Two swivels in a lamp's arm are each closed by a ring that the user turns with the fingers to set the drag. That makes 6,000 a year.

Take the mouth of the swivel's sleeve as zero. The sleeve has an M20 x 1 outside thread from there to 8.1 mm back, and a shoulder of 20.5 mm diameter at 10.6. Out of the mouth comes a turning stub, 14 mm in diameter. Round the stub lies a wave spring, 14.4 x 18.6 mm. Its outer side must be held 3.4 mm in front of the mouth, where it pushes with 345 N. The ring must be able to turn further in by up to 1 mm, to press harder and to follow wear. The nearest part in front stands 8.4 mm from the mouth.

Hands are often oily, and the ring is in plain view.

Fingers must turn it against 345 N, so it wants a fine thread and a rough outside. I make it a union nut in free-cutting brass C360, turned complete from bar, with a diamond knurl, and nickel plated against handling.

The lip is 2 mm thick and holds the spring at 3.4 mm, so the front face stands 5.4 mm out from the mouth, 3 mm short of the next part. Round its root the lip is sheared over π × 20 × 2 = 126 mm², under 3 MPa. Its bore of 14.3 mm clears the turning stub but still covers the spring.

The ring is 13 mm long. Its M20 x 1 thread overlaps the sleeve's by about 7 mm and ends 3 mm before the shoulder, which leaves room to tighten. The outside is 23 mm, 1.5 mm of wall over the thread. Both outer edges are broken for the fingers.

The part in CadQuery (millimetres):

```python
"""Swivel collar. Its front face is z = 0 and the sleeve's mouth lies at z = 5.4; the knurl and the thread are drawn plain."""

import cadquery as cq

COLLAR_D = 23
COLLAR_L = 13
LIP = 2
LIP_PLAY = 0.3
SWIVEL_THREAD = 20
BREAK = 0.5
STUB_D = 14

bore = STUB_D + LIP_PLAY

result = (
    cq.Workplane("XY")
    .circle(COLLAR_D / 2)
    .extrude(COLLAR_L)
    .faces("<Z or >Z")
    .edges()
    .chamfer(BREAK)
    .cut(cq.Workplane("XY").circle(bore / 2).extrude(COLLAR_L))
    .cut(
        cq.Workplane("XY", origin=(0, 0, LIP))
        .circle(SWIVEL_THREAD / 2)
        .extrude(COLLAR_L - LIP)
    )
)
```
